Each fuse cutout has two cable clamps, so we need 40,000 of these a year. The part is the fixed jaw: it passes 100 A from a bare conductor, copper or ACSR, into a flat copper strip behind it.

Datum: the M10 clamp bolt's axis, at the copper's face. The copper is 1.21 mm thick and 30 or 40 mm wide. Behind it is a steel strap, 40 mm wide, on which the jaw must not turn. Both are flat for at least 28 mm along the strap.

The loose keeper opposite has two grooves along the strap, which this jaw must match. One is 11 mm to one side of the bolt, 4.3 in radius and 1.7 deep, for conductors of 4 to 8.5 mm. The other is 12.6 mm to the other side, 7.2 in radius and 4.5 deep, for 8.5 to 14.3 mm. The keeper needs guiding, so that a lineman can tighten one nut. On each side it has two claws, 12 mm apart along the strap, which reach 4 mm from its face toward this jaw.

It lives outdoors.

Grooves, lugs and a hole in one small piece, 40,000 times a year, suit investment casting. CuAl10 is strong and weathers well, and tin plating lets it meet both copper and aluminium conductors.

The plate is 32 × 40.6 mm and 5.5 mm thick. A lug on each side reaches 2.5 mm back, past the 1.21 mm copper, and grips the strap's edges with 0.3 mm of play. The same lugs stand 3.5 mm above the front face to guide the keeper.

The groove depths follow from the thinnest conductors. In the small groove, 1.7 mm here and 1.7 in the keeper make 3.4, so a 4 mm wire is gripped before the jaws meet. In the large one, 3.5 and 4.5 make 8.0 for an 8.5 mm conductor. Under the large groove 2 mm of metal remain, which is enough because the strap backs it.

CAD program (CadQuery, mm):

```python
"""Clamp base."""

import cadquery as cq

SEAT_FILLET = 0.5
BOLT_HOLE = 11
STRAP_CORNER = 3
STRAP_W = 40
JAW_L = 32
BASE_T = 5.5
LUG_L, LUG_T, LUG_BACK, LUG_FRONT, LUG_PLAY = 11, 3.5, 2.5, 9, 0.3
GROOVES = (-11, 4.3, 1.7, 1.7), (12.6, 7.2, 3.5, 4.5)  # (y, radius, depth in base, in keeper) for conductors 4 to 8.5 and 8.5 to 14.3 across

base = (
    cq.Workplane("XY")
    .rect(JAW_L, STRAP_W + 2 * LUG_PLAY)
    .extrude(BASE_T)
    .edges("|Z")
    .fillet(STRAP_CORNER)
    .faces(">Z")
    .workplane()
    .hole(BOLT_HOLE)
)

lugs = (  # lugs key it to the strap and guide the keeper
    cq.Workplane("XY")
    .workplane(offset=-LUG_BACK)
    .rarray(1, STRAP_W + 2 * LUG_PLAY + LUG_T, 1, 2)
    .rect(LUG_L, LUG_T)
    .extrude(LUG_BACK + LUG_FRONT)
)

seat = STRAP_W / 2 + LUG_PLAY
base = (
    base.union(lugs)
    .edges("|X")
    .edges(cq.selectors.BoxSelector((-1, -seat - 1, -1), (1, seat + 1, BASE_T + 1)))
    .fillet(SEAT_FILLET)
)

for y, radius, depth, _ in GROOVES:
    groove = (
        cq.Workplane("YZ")
        .moveTo(y, BASE_T + radius - depth)
        .circle(radius)
        .extrude(JAW_L / 2, both=True)
    )
    base = base.cut(groove)

result = base
```
